Joins two pressure-hull tubes of a 300 m survey vehicle and carries an equipment rack. Datum: hull axis at the joint's middle; y starboard, z up; mm.

- Tubes: 230 outside, ends 2 apart. Sockets 42 deep: mouth opened to 223.6, with two notches 14 wide; bore 222 to a depth of 12.5, tapering over 3 to a 220 seal bore.
- Per tube, 8 from its end: four M5 screws at 45° to the vertical; at the bottom, a slot 4.1 wide for a 4 mm dowel.
- 38 bar at proof; 144 kN end thrust.
- Through-connector 84 × 22 at z 52.
- Fixings at (y, z): rack rails, 15 square, M6 (±86.5, 0); guide pins M5 (±75.5, 40); connector plate M4 (±68, 52); cooling blocks M6 (±33, −81), backs at radius 94.9; leak probes M3 (0, −86).
- Sea water outside, dry inside. The M5 screws also bond the tubes electrically, through the ring, to each other and to the hull's zinc anodes. 45 a year.

Both sides are alike, so I turn one symmetrical ring from thick 6061-T6 tube, half at a time, and hard anodise it with its threads masked. The coating insulates, and the lock screws must bond the tubes to the anodes; jointing paste keeps the sea out of the bare threads.

A 2 mm collar between the tube ends takes the thrust. Some 2,040 mm² bears, so 144 kN gives 71 MPa.

Each spigot is 41 long and runs at 219.9 in the seal bore. It has two grooves, 4.8 wide and 2.75 deep, which leave 2.8 to the seal bore for 3.53 cord: 21% squeeze. The lock screws sit outboard of the seals. Their holes are blind, and an inner rib at radius 95 leaves 4 of metal beneath them. The same rib backs the cooling blocks and clears the rails' corners at 94.3.

The spigot's end enters the seal bore before the first O-ring reaches the screw holes, so the ring passes them centred.

An 8 mm web takes all the rack fixings. Its 160 opening clears the connector's corners, at radius 75.7.

CAD program (FreeCAD, mm):

```python
"""Joint ring."""

import FreeCAD as App
import Part
from FreeCAD import Vector

HULL_R = 115
SEAL_R = 110
RELIEF = 1
RELIEF_L = 12.5
SPIGOT_L, SPIGOT_PLAY, COLLAR = 41, 0.05, 1
SKIRT_L, SKIRT_T = 8, 3  # the skirt centres a spigot in the seal bore before its first ring comes to the holes
GROOVE_W = 4.8
GROOVE_DEPTH = 2.8
GROOVES = (17, 25)
LOCK_S = 8
LOCK_CLOCKS = (45, 135, 225, 315)
LOCK_THREAD, LOCK_DEPTH = 9.3, 10.6  # drilled to a stop, which leaves 4 of metal between the sea and the dry side
DOWEL = (4, 10)
DOWEL_PROUD = 3.4
DOWEL_CLOCK = 180
PIN_PRESS = 0.02
GUIDE_AT = (75.5, 40)
RING_BORE_R, RING_RIB_R, RING_RIB, WEB_R, WEB = 103, 95, 15.5, 80, 4  # the rib backs the lock screws with 4 of metal, under and beside their holes
RAIL_Y = 86.5
RAIL_HOLE_D = 6.2
CONDENSER_SCREW_AT = (33, -81)
LOOM_Z = 52
SOCKET_SCREW_Y = 68
LEAK_Z = -86
PITCH = {2.5: 0.45, 3: 0.5, 4: 0.7, 5: 0.8, 6: 1, 8: 1.25, 10: 1.5, 14: 1, 16: 1.5}
CLEARANCE = {2.5: 2.9, 3: 3.4, 4: 4.5, 5: 5.5, 6: 6.6, 10: 10.2, 16: 16.25}
AFT = App.Rotation(Vector(0, 1, 0), 90)
AHEAD = App.Rotation(Vector(0, 1, 0), -90)


def outline(points):
    """A closed outline."""
    return Part.Face(Part.makePolygon([*points, points[0]]))


def turned(profile):
    """A solid of revolution about the X axis, from (x, radius) points."""
    face = outline([Vector(x, r, 0) for x, r in profile])
    return face.revolve(Vector(0, 0, 0), Vector(1, 0, 0), 360)


def band(start, width, r0, r1):
    """The section of a ring or a groove."""
    return [(start, r0), (start + width, r0), (start + width, r1), (start, r1)]


def laid(profile, start, way=1):
    """A profile moved to start along its axis, running that way."""
    return [(start + way * s, r) for s, r in profile]


def radial(x, clock, r):
    turn = App.Rotation(Vector(1, 0, 0), clock)
    return App.Placement(turn.multVec(Vector(x, 0, r)), turn)


def drilled(at, d, depth, pitch=0, thread=0):
    """The cutter of a drilled hole; at is its mouth, with z pointing out."""
    core = (d - pitch) / 2
    run_out = [(-thread, d / 2), (-thread, core)] if pitch else []
    section = [(1, 0), (1, d / 2), *run_out, (-depth, core), (-depth - 0.6 * core, 0)]
    face = outline([Vector(r, 0, z) for z, r in section])
    return face.revolve(Vector(0, 0, 0), Vector(0, 0, 1), 360).transformed(at.toMatrix())


def plain(at, d, depth):
    return drilled(at, d, depth)


def tapped(at, size, thread, depth=None):
    """A tapped hole, drilled two pitches past its thread unless a depth is given."""
    pitch = PITCH[size]
    return drilled(at, size, depth or round(thread + 2 * pitch, 1), pitch, thread)


def spigot(seal_r):
    land, nose = seal_r + RELIEF - 2 * SPIGOT_PLAY, seal_r - SPIGOT_PLAY
    return [(0, land), (RELIEF_L - 1, land), (RELIEF_L, nose), (SPIGOT_L - 1, nose), (SPIGOT_L, nose - 1)]


def skirt(seal_r, bore_r):
    """The inside of a spigot's end, from its bore on."""
    root = SPIGOT_L - SKIRT_L
    return [(root - 0.5, bore_r), (root, bore_r + 0.5), (root, seal_r - SKIRT_T), (SPIGOT_L, seal_r - SKIRT_T)]


def ring_grooves(shoulder, way):
    """Where the two O-ring grooves of a spigot begin."""
    return [shoulder + way * (s + GROOVE_W / 2) - GROOVE_W / 2 for s in GROOVES]


def cut_grooves(shape, starts, seal_r):
    for start in starts:
        shape = shape.cut(turned(band(start, GROOVE_W, seal_r - GROOVE_DEPTH, seal_r + 1)))
    return shape


def lock_taps(x, seal_r):
    return [tapped(radial(x, clock, spigot(seal_r)[0][1]), 5, LOCK_THREAD, depth=LOCK_DEPTH) for clock in LOCK_CLOCKS]


def dowel_hole(at):
    return plain(at, DOWEL[0] - PIN_PRESS, DOWEL[1] - DOWEL_PROUD + 1)


def spigot_dowel(x, seal_r):
    return dowel_hole(radial(x, DOWEL_CLOCK, spigot(seal_r)[0][1]))


RING_OUTSIDE = [(COLLAR, HULL_R - 0.2), *laid(spigot(SEAL_R), COLLAR)]  # one half, from the middle
RING_RIB_FLANK = [(RING_RIB, RING_RIB_R), (RING_RIB, RING_BORE_R)]
RING_INSIDE = [(WEB - 0.5, WEB_R), (WEB, WEB_R + 0.5), (WEB, RING_RIB_R), *RING_RIB_FLANK, *laid(skirt(SEAL_R, RING_BORE_R), COLLAR)]
RING_GROOVES = ring_grooves(-COLLAR, -1) + ring_grooves(COLLAR, 1)
RING_RAIL_HOLES = [plain(App.Placement(Vector(WEB, y, 0), AFT), RAIL_HOLE_D, 2 * WEB + 1) for y in (-RAIL_Y, RAIL_Y)]
RING_PROBE_HOLE = plain(App.Placement(Vector(-WEB, 0, LEAK_Z), AHEAD), CLEARANCE[3], 2 * WEB + 1)
RING_GUIDE_HOLES = [tapped(App.Placement(Vector(WEB, side * GUIDE_AT[0], GUIDE_AT[1]), AFT), 5, 2 * WEB + 2) for side in (-1, 1)]
RING_DOWELS = [spigot_dowel(side * (COLLAR + LOCK_S), SEAL_R) for side in (-1, 1)]
RING_SOCKET_HOLES = [tapped(App.Placement(Vector(-WEB, y, LOOM_Z), AHEAD), 4, 2 * WEB + 2) for y in (-SOCKET_SCREW_Y, SOCKET_SCREW_Y)]
RING_CONDENSER_HOLES = [plain(App.Placement(Vector(WEB, side * CONDENSER_SCREW_AT[0], CONDENSER_SCREW_AT[1]), AFT), CLEARANCE[6], 2 * WEB + 1)
                        for side in (1, -1)]
RING_HOLES = [*lock_taps(-COLLAR - LOCK_S, SEAL_R), *lock_taps(COLLAR + LOCK_S, SEAL_R), *RING_RAIL_HOLES, RING_PROBE_HOLE, *RING_GUIDE_HOLES, *RING_SOCKET_HOLES,
              *RING_CONDENSER_HOLES]

half = [*RING_OUTSIDE, *RING_INSIDE[::-1]]
part = turned([*half, *laid(half, 0, -1)[::-1]])
part = cut_grooves(part, RING_GROOVES, SEAL_R)
part = part.cut(RING_HOLES + RING_DOWELS)

result = part
Part.show(result)
```
